This rib holds the side skins of a simulator cab in shape and carries the roof's edge. One stands on each side; 12 a year.

Sizes are y from the centreline and z from the hall floor.

- Foot: the vertical face of a steel joist, z = 2,970 to 3,120. Inside it is a nut plate with four M12 threads at y = 1,595, 1,635, 1,735 and 1,775, z = 3,045.
- Skins: a lower one 8 thick up to z = 3,580, and an upper one 12.5 thick to the eave at 5,360. Their outer face lies at about y = 2,330 at z = 3,300, and 2,940 at the eave.
- The skins are held by adjustable blocks on M8 screws, at z = 3,010, 3,510, 3,800, 4,500 and 5,250.
- A roof rib is welded on top.
- Load: 1.6 kN downward at y = 2,700.

The rib is a flat, curved bracket, so I cut it from 10 mm aluminium sheet. The laser follows the skin line at no extra work, and 5052 welds to the roof rib above.

The outer edge runs just behind each skin and steps where the thickness changes. The free edge leaves more depth toward the foot, where bending grows: 140 from the outer face at the eave, 180 at z = 4,300 and 240 at z = 3,300.

The foot is 150 high, the height of the joist. At the outermost screw the load bends it with 1.6 kN × 0.925 m, about 40 MPa, far below what this sheet can take.

Holes of 13.5 for the M12 screws let the rib be aligned before tightening. Five M8 threads, tapped in a jig, take the skin blocks. Ten millimetres gives each a full diameter of thread.

CAD program (FreeCAD, mm):

```python
"""Wall rib D, drawn flat: x is the brief's y, out from the centreline, y is the brief's z, up from the hall floor, and the sheet's thickness lies along z."""

import math
import FreeCAD as App
import Part
from FreeCAD import Vector

HEAD_Z = 2260
CLEAR = {3: 3.4, 4: 4.5, 6: 6.6, 8: 9, 10: 11, 12: 13.5, 20: 22, 24: 26}
BLOCK_TOP = 170
DISPLAY_X = 800
DISPLAY_Z = 5200
DISPLAY_R = 2990
CHINE_Z = 2930
WAIST_Z = 3580
EAVE_Z = 5360
CORNER_R = 300
CHINE_R = 150
SKIRT_RUN = 6.5
TAIL_LEAN = 0.06
CORNER_DRAFT = 0.035  # the side fairings draw forward from the tail seams
BOND, BUTT = 0.15, 0.11
SIDE_WALL = 12.5
FAIRING_WALL = 8
TAIL_X = -3110  # parapet's rear face
TAIL_SEAM_Y = 1530
PARAPET_Z = 3875
SCOOP_TIP, SCOOP_KNEE, SCOOP_FRONT, CREASE_END = (-2700, 3600), (-1450, 2930), (800, 3200), (-430, 5150)  # x, z
SCOOP_DEPTH = 95
FRAME_Z, CORNER_T = HEAD_Z + BLOCK_TOP, 40
MAIN_BEAM = (250, 200, 10)
GIRDER = (150, 300, 8)
CROSS_BEAM = (100, 150, 6)
BEAM_Z = FRAME_Z + CORNER_T
GIRDER_Z = BEAM_Z + MAIN_BEAM[1]
JOIST_Z = GIRDER_Z + GIRDER[1]
DECK_Z = JOIST_Z + CROSS_BEAM[1]
RIB_T, RIB_DEPTH, RIB_X = 10, 140, -100
RIB_FOOT = 1570
NUT_PLATE, RIB_SCREWS = (230, 110, 15), [(x, 0) for x in (-90, -50, 50, 90)]  # each rib is bolted through its beam's wall into a plate welded inside
CLEAT = (45, 50, 40)
CLEAT_REACH = 25
CLEAT_MITRES = (0, 5, 10, 13, -2, -0.6)


def ramp(t, ease):
    """Nothing below zero and t above it, with a round knee."""
    return 0 if t < -ease else t if t > ease else (t + ease) ** 2 / (4 * ease)


def greater(a, b, ease):
    return a + ramp(b - a, ease)


def lesser(a, b, ease):
    return a - ramp(a - b, ease)


def above(x, z, a, b):
    """How far x, z lies above the line from a to b."""
    return ((z - a[1]) * (b[0] - a[0]) - (x - a[0]) * (b[1] - a[1])) / math.dist(a, b)


def bowl(x, z):
    """Half breadth of the display sphere, and of the side shell that tapers aft from it."""
    return math.sqrt(DISPLAY_R ** 2 - (z - DISPLAY_Z) ** 2) - (DISPLAY_X - x) ** 2 / 19000


def flank(x, z):
    """Half breadth of the cab's side: the bowl, flared above the crease, and the fairing with its scoop."""
    aft = (DISPLAY_X - x) / (DISPLAY_X - TAIL_X)
    crease = above(x, z, SCOOP_TIP, CREASE_END)
    fairing = 2490 - 0.125 * ramp(DISPLAY_X - 300 - x, 300) + 0.17 * (z - 3200) - (0.42 - 0.36 * aft) * ramp(3250 - z, 400)
    scoop = lesser(0.42 * above(x, z, SCOOP_KNEE, SCOOP_FRONT), 0.3 * above(x, z, SCOOP_TIP, SCOOP_KNEE), 60)
    scoop = ramp(lesser(lesser(scoop, -0.16 * crease, 20), SCOOP_DEPTH, 50), 18)
    return greater(bowl(x, z) + 0.1 * ramp(crease, 50), fairing - scoop, 50)


def tuck(z):
    """How far the skirt has turned in below the chine: an arc, then a shallow slope."""
    drop, arc = max(CHINE_Z - z, 0), CHINE_R * math.sin(math.atan(SKIRT_RUN))
    return CHINE_R - math.sqrt(CHINE_R ** 2 - min(drop, arc) ** 2) + SKIRT_RUN * max(drop - arc, 0)


def breadth(x, z):
    """Half breadth aft of the nose seam, where the skirt turns in under the chine."""
    return flank(x, z) - tuck(z)


def tail(z):
    """x of the rear face, which leans a little and turns in under the chine."""
    return TAIL_X + TAIL_LEAN * (PARAPET_Z - z) + tuck(z)


def body_skin(x, y, z):
    """How far a point lies outside the sides and the rounded rear corners."""
    r = CORNER_R
    a, b = y - breadth(min(x, DISPLAY_X), z) + r, tail(z) + CORNER_DRAFT * (y - TAIL_SEAM_Y) - x + r
    return (math.hypot(a, b) if a > 0 and b > 0 else max(a, b)) - r


def spread(a, b, step):
    count = max(round(abs(b - a) / step), 1)
    return [a + (b - a) * k / count for k in range(count + 1)]


def on_skin(x, z, inset=0):
    """The point of the section at x, at height z, inset below the outer face; given in the rib's own frame."""
    low, high = 0, 3500
    at = lambda r, side=0, up=0: body_skin(x - side, r, z + up)
    for _ in range(26):
        r = (low + high) / 2
        low, high = (low, r) if at(r) > 0 else (r, high)
    out, side, up = at(r + 0.2) - at(r - 0.2), at(r, 0.2) - at(r, -0.2), at(r, 0, 0.2) - at(r, 0, -0.2)
    back = inset * math.hypot(out, side, up) / (out ** 2 + up ** 2)
    return Vector(r - back * out, z - back * up, 0)


def wall_edge(stations, z0, z1, wall):
    """Points of an edge that runs just inside the skin and clears it at each of the sections."""
    def reach(x, z):
        level = z
        for _ in range(3):
            point = on_skin(x, level, wall + BOND)
            level += z - point.y
        return point.x
    return [Vector(min(reach(x, z) for x in stations), z, 0) for z in spread(z0, z1, 30)]


RIB_TOP = EAVE_Z + BUTT


def ends(middle):
    return middle - CLEAT[1] / 2, middle + CLEAT[1] / 2


def cleat_screw(z, wall, gap):
    """Where the screw of a cleat goes through the rib; the cleat is a mitred block that touches the skin at height z."""
    half = CLEAT[2] / 2
    (a, b), (c, d) = ([on_skin(RIB_X + RIB_T + offset, end, wall) for end in ends(z)] for offset in (0, CLEAT[2]))
    out, middle = (b + d - a - c).normalize().cross(Vector(0, 0, 1)), (a + b + c + d) * 0.25
    slope = math.degrees(math.atan((c + d - a - b).dot(out) / (4 * half)))
    mitre = min(CLEAT_MITRES, key=lambda angle: abs(angle - slope))
    rise = half * math.tan(math.radians(mitre))
    touch = min((p - middle).dot(out) + lift for p, lift in ((a, rise), (b, rise), (c, -rise), (d, -rise)))
    return middle + out * (touch - gap - CLEAT_REACH)


def side_cleats(wall, *heights):
    return [cleat_screw(z, wall, BUTT if wall == SIDE_WALL else 0) for z in heights]


def drill(places, d):
    return [Part.makeCylinder(d / 2, RIB_T, place) for place in places]


def spline(points):
    curve = Part.BSplineCurve()
    curve.interpolate(points)
    return curve.toShape()


def wall_rib(foot, outer, inner, cleats):
    """A rib from the joists to the eave: outer is the edge behind the skins, inner three points on its free edge."""
    edges = []
    for edge, following in zip(outer, [*outer[1:], inner]):
        edges += [spline(edge), Part.makeLine(edge[-1], following[0])]
    edges.append(Part.Arc(*inner).toShape())
    corners = [inner[-1], Vector(foot + 250, DECK_Z, 0), Vector(foot, DECK_Z, 0), Vector(foot, JOIST_Z, 0), outer[0][0]]
    edges += [Part.makeLine(a, b) for a, b in zip(corners, corners[1:])]
    plate = Part.Face(Part.Wire(edges)).extrude(Vector(0, 0, RIB_T))
    screws = [Vector(foot + NUT_PLATE[0] / 2 + y, (JOIST_Z + DECK_Z) / 2 + z, 0) for y, z in RIB_SCREWS]
    return plate.cut(drill(screws, CLEAR[12]) + drill(cleats, 8))


panels = (JOIST_Z, WAIST_Z - 4, FAIRING_WALL), (WAIST_Z - 1, RIB_TOP, SIDE_WALL)
edges = [wall_edge((RIB_X, RIB_X + RIB_T), *panel) for panel in panels]
inner = [Vector(breadth(RIB_X, z) - depth, z, 0) for z, depth in ((RIB_TOP, RIB_DEPTH), (4300, RIB_DEPTH + 40), (3300, RIB_DEPTH + 100))]
cleats = side_cleats(FAIRING_WALL, 3010, 3510) + side_cleats(SIDE_WALL, 3800, 4500, 5250)

result = wall_rib(RIB_FOOT, edges, inner, cleats)
Part.show(result)
```
